Under 3 g the upper skin of a survey drone's inner wing is squeezed by about 0.15% along the span. It is 1 mm ASA and would buckle between its ribs. Stiffeners along the span, five in each wing, are to prevent that; 600 a year.

Distances from the root rib's outboard face:

- Two 3 mm ribs stand at 64 and 194 mm (centres), each with notches that admit 4 mm of depth below the skin and 2 mm of width.
- The next solid rib begins at 301 mm.
- The five lines are at most 46 mm apart.
- Leads and motor controllers leave 11 mm free under the skin.
- The skin runs 30 K warmer in the sun than when it was glued.
- The ribs slide on their tubes until the wing is closed, so something has to space them.

First, does 46 mm spacing do it? A 1 mm skin buckles at about 3.75 × (1/46)² = 0.18%, just above the 0.15% it sees.

The stiffener is glued along its whole length, so it should grow with the skin. In carbon it would lag by 285 × 0.00009 × 30 = 0.8 mm and load the glue. I use ASA too, cut from sheet on the router with a 1 mm cutter; under a laser it melts at the edge and gives off styrene and hydrogen cyanide.

It is a strip 285 × 10 × 2 mm, standing on edge; 10 mm stays inside the free depth. It stops short of the solid ribs at both ends.

Two notches from below, 52 and 182 mm from the inner end, leave the upper 4 mm to pass through the ribs. They are 3.9 mm wide, so they drop over 3 mm ribs easily and still place them within half a millimetre.

The part in build123d (millimetres):

```python
"""Root stringer, drawn from its inner end, 12 mm outboard of the root rib's outboard face; z = 0 is its upper edge.

The stations (x) in the constants count from the aircraft's middle, 136 mm inboard of that face.
"""

import math
from collections import namedtuple
from functools import cache
from build123d import *

SEAM = 0.09  # half the glue line between two shells
RIB_PLY = 3
SKIN = 1.0
WING_ROOM = SKIN + 2 * SEAM
ROOT_X = 128
KINK_X = 470
PANEL_END = 1545
THICK, CAMBER = 0.135, 0.04
WING_PLAN = [(ROOT_X, 0, 318), (KINK_X, 10, 306), (PANEL_END, 93, 190)]  # x, leading edge, chord
Wedge = namedtuple("Wedge", "chord half middle edge")  # the straight rear part of a section
AILERON_WEDGE = Wedge(50, 7.5, 5.5, 1.1)
RIB_XS = (200, 330, 580, 705, 844, 990, 1170, 1340)
STRINGERS = {"Root": (148, 433, (0.2, 0.33, 0.5, 0.65, 0.8)), "Front": (472, 1000, (0.24,)), "Long": (472, 1531, (0.45, 0.63, 0.81))}
STRINGER, STRINGER_LAP = (2, 10), 4  # section; how deep it lies in a rib
CUT = Mode.SUBTRACT


def row_at(rows, x):
    """The row at x, on straight lines between the given ones and past their ends."""
    a, b = next(((a, b) for a, b in zip(rows, rows[1:]) if x <= b[0]), rows[-2:])
    return [u + (v - u) * (x - a[0]) / (b[0] - a[0]) for u, v in zip(a, b)]


FOIL_SHARES = (0, 0.01, 0.04, 0.1, 0.2, 0.35, 0.52, 0.74, 1)


def foil_side(lead, chord, thick, camber, wedge, way, wall=0, seam=0):
    """One side of a four-digit aerofoil: its curve to the hinge line, that curve's end, and the end of the straight wedge."""
    front, heights = chord - wedge.chord, []
    for share in FOIL_SHARES:
        s = share * front / chord
        depth = 5 * thick * (0.2969 * s**0.5 - 0.126 * s - 0.3516 * s**2 + 0.2843 * s**3 - 0.1015 * s**4)
        line = camber * (s * (0.8 - s) / 0.16 if s < 0.4 else (0.2 + s * (0.8 - s)) / 0.36)
        heights.append((line + way * depth) * chord)
    miss = wedge.middle + way * wedge.half - heights[-1]
    points = [Vector(0, lead + share * front, z + miss * share**3 if share else way * seam) for share, z in zip(FOIL_SHARES, heights)]
    edge, steps = Vector(0, lead + chord, way * wedge.edge), [math.sqrt(share) for share in FOIL_SHARES]
    slope = (edge - points[-1]).normalized()
    spline = lambda p: Edge.make_spline(p, [Vector(0, 0.05, way) * abs(p[1].Z) / steps[1], slope * 2 * front], parameters=steps, scale=False)
    if wall:
        curve = spline(points)
        normals = [Vector(0, -1, 0), *(Vector(way, 0, 0).cross(curve.tangent_at(p)) for p in points[1:])]
        points, edge = [p - n * wall for p, n in zip(points, normals)], edge - Vector(0, 0, way * wall)
    return spline(points), points[-1], edge


@cache
def stringer_ends(name, share):
    """The ends of a stringer's upper edge, one glue line under the skin."""
    ends = []
    for x in STRINGERS[name][:2]:
        _, lead, chord = row_at(WING_PLAN, x)
        curve, y = foil_side(lead, chord, THICK, CAMBER, AILERON_WEDGE, 1, WING_ROOM)[0], lead + share * (chord - AILERON_WEDGE.chord)
        heights = [(p.Y, p.Z) for p in curve.positions([k / 100 for k in range(5, 101)])]
        ends.append(Vector(x, y, min(row_at(heights, y + k * STRINGER[0] / 2)[1] for k in (-1, 1))))
    return ends


name = "Root"

# Of the skin's own plastic, so that it grows with it; its notches space the ribs
start, end, shares = STRINGERS[name]
stretch = sum((b - a).length for a, b in (stringer_ends(name, share) for share in shares)) / len(shares) / (end - start)
with BuildPart() as stringer:
    with BuildSketch(Plane.XZ):
        Rectangle(end - start, STRINGER[1], align=(Align.MIN, Align.MAX))
        with Locations(*[(round((x - start) * stretch, 1), -STRINGER_LAP) for x in RIB_XS if start < x < end]):
            Rectangle(RIB_PLY + 0.9, STRINGER[1], align=(Align.CENTER, Align.MAX), mode=CUT)
    extrude(amount=STRINGER[0] / 2, both=True)

result = stringer.part
```
